This seal closes the joint between a cast housing and its plastic cover on a robot arm's elbow, against dust and splashes (IP54) at 0 to 50 °C. The housing is a barrel of 116 mm outside diameter with a 4.5 mm wall, cut off at 17° to the square; the cover is held 2.0 mm above this sloping rim by three collars of 5.6 mm diameter. They run parallel to the barrel's axis on a 103 mm circle, at 60°, 180° and 300° from the rim's highest point. The cover comes off for service, and 600 seals are needed a year.

Silicone stays soft over the whole temperature range and recovers after the cover has been off. The seal is compression moulded flat, 2.4 mm thick, so the fixed 2.0 mm gap squeezes it by 17 %.

A barrel cut at 17° has an elliptical rim, so the seal is an ellipse too: 123.2 × 117.8 mm outside, with an opening of 111.9 × 107.0 mm that follows the housing's inner wall. Its outer edge stands 0.9 mm proud of the barrel with both corners rounded, and so fills the seam visibly.

The collars' centres lie 51.5 mm from the axis, inside the 53.5 mm radius of the opening. Three eyes of 9.6 mm therefore reach inward round them, with 6.6 mm holes. These also hold the seal in place while the cover goes on. The collars cross the seal obliquely, so the holes are moved 0.3 mm uphill to be centred at mid-gap.

CAD program (CadQuery, mm):

```python
"""Elbow cap gasket."""

from math import cos, radians, sin, tan
import cadquery as cq

GASKET, GASKET_GAP, GASKET_BEAD, GASKET_HOLE, GASKET_EYE = 2.4, 2, 0.9, 6.6, 9.6

d = 116
wall = 4.5
slant = 17
cap_pcd = 103
cap_screws = 3


def around(pcd, count, start=0):
    angles = [radians(start + 360 * k / count) for k in range(count)]
    return [(pcd / 2 * cos(a), pcd / 2 * sin(a)) for a in angles]


def lugs():
    """Where the cap's screws cross the rim."""
    return around(cap_pcd, cap_screws, 180 / cap_screws)


stretch, inner = 1 / cos(radians(slant)), d / 2 - wall
eyes = [(x * stretch + GASKET_GAP / 2 * tan(radians(slant)), y) for x, y in lugs()]

opening = (
    cq.Workplane("XY")
    .ellipse(inner * stretch, inner)
    .extrude(GASKET)
    .cut(cq.Workplane("XY").pushPoints(eyes).circle(GASKET_EYE / 2).extrude(GASKET))
    .union(cq.Workplane("XY").pushPoints(eyes).circle(GASKET_HOLE / 2).extrude(GASKET))
)

result = (
    cq.Workplane("XY")
    .ellipse((d / 2 + GASKET_BEAD) * stretch, d / 2 + GASKET_BEAD)
    .extrude(GASKET)
    .edges("%ELLIPSE")
    .fillet(GASKET_BEAD)
    .cut(opening)
)
```
